- Ties the output of an arm joint's reducer to the link that carries the joint.
- Datum: the joint's axis; z = 0 is the face toward the reducer, and the foot lies toward -y.
- Reducer output: 26 mm across, standing 1 mm past z = 0, six M3 threads on an 18 mm circle.
- Ring potentiometer round the output: 52 mm outside, two M2 threads on a 47.5 mm circle, 30 degrees to either side of -y.
- Link: a flat pad from y = -31 to -41, two M4 threads at x = ±6, y = -36, and two 3 mm pins at x = ±13.5, y = -36, standing 5 mm proud. One is a diamond pin, bearing along y on lands 0.75 mm wide.
- Torque 8.9 N m, 11 at peak, both ways. Play here is multiplied at the hand, 0.7 m away.
- Dusty ground. Four a year.

All the joint's torque leaves through this plate, and two M4 screws only 12 mm apart, in clearance holes, could let it slip. So the two pins take it. They are 27 mm apart: 11 / 0.027 = 407 N each, and on the diamond pin's land, 0.75 × 4.4 mm without the hole's lead-in and the pin's chamfer, that is 123 MPa, which 6061 bears. The M4 screws only clamp.

It is milled from 6 mm of 6061, from both sides. A recess 1 mm deep and 26 across centres it on the reducer's output. From the other side, counterbores 2 mm deep take the M2 heads whole and the M3 heads but for 1 mm, which stands proud, and leave 3 mm under the M3 ones. The six M3 screws see 11 / (6 × 0.009) = 204 N each, which their clamping holds by friction.

The head is round with a radius of 26, so it covers the potentiometer's outer face exactly and keeps stones off that; the rim it leaves bare. From there straight flanks run down to a foot 36 wide, which leaves metal outside the pins.

The model, in CadQuery:

```python
"""Drive cheek."""

import cadquery as cq
from math import acos, atan2, cos, hypot, pi, sin

LEAD = 0.4  # lead-in of seats and spigots
CLEAR = {2: 2.4, 2.5: 2.9, 3: 3.4, 4: 4.5, 5: 5.5}
ARM_POT_CIRCLE = 47.5
OUTPUT_D = 26
OUTPUT_CIRCLE = 18
CHEEK_T = 6
CHEEK_R = 26
CHEEK_FOOT = 41
CHEEK_SCREW = 6
CHEEK_DOWEL = 13.5
CHEEK_LAP = 10


def polar(r, angle, centre=(0, 0)):
    return centre[0] + r * cos(angle), centre[1] + r * sin(angle)


def cheek():
    """z = 0 is the face toward the reducer; the foot is toward -y."""
    x, y, r = 16, 2 - CHEEK_FOOT, 2  # right corner of the foot
    a = atan2(y, x) + acos((CHEEK_R - r) / hypot(x, y))  # square to the right flank
    flank_x, flank_y = polar(CHEEK_R, a)
    foot_x, foot_y = polar(r, a, (x, y))
    mid_x, mid_y = polar(r, (a - pi / 2) / 2, (x, y))
    return (
        cq.Workplane("XY")
        .moveTo(flank_x, flank_y)
        .threePointArc((0, CHEEK_R), (-flank_x, flank_y))
        .lineTo(-foot_x, foot_y)
        .threePointArc((-mid_x, mid_y), (-x, -CHEEK_FOOT))
        .lineTo(x, -CHEEK_FOOT)
        .threePointArc((mid_x, mid_y), (foot_x, foot_y))
        .close()
        .extrude(CHEEK_T)
        .faces(">Z")
        .workplane(origin=(0, 0, CHEEK_T))
        .pushPoints([(s * CHEEK_SCREW, CHEEK_LAP / 2 - CHEEK_FOOT) for s in (1, -1)])
        .hole(CLEAR[4])
    )


# H7 seat
seat = cq.Workplane("XY").circle(OUTPUT_D / 2).extrude(1)
rim = cq.selectors.BoxSelector((-14, -14, -0.1), (14, 14, 0.1), boundingbox=True)
body = cheek().cut(seat).edges(rim).chamfer(LEAD)

# Reamed dowel holes, from below: this workplane's y points to the foot
body = (
    body.faces("<Z")
    .workplane(origin=(0, 0, 0))
    .pushPoints([(s * CHEEK_DOWEL, CHEEK_FOOT - CHEEK_LAP / 2) for s in (1, -1)])
    .cskHole(3, 3.6, 90)
)

# Output screws
body = (
    body.faces(">Z")
    .workplane(origin=(0, 0, CHEEK_T))
    .polarArray(OUTPUT_CIRCLE / 2, 0, 360, 6)
    .cboreHole(CLEAR[3], 6, 2)
)

# Arm pot screws
result = (
    body.faces(">Z")
    .workplane(origin=(0, 0, CHEEK_T))
    .pushPoints([polar(ARM_POT_CIRCLE / 2, a) for a in (-pi / 3, -2 * pi / 3)])
    .cboreHole(CLEAR[2], 4.2, 2)
)
```
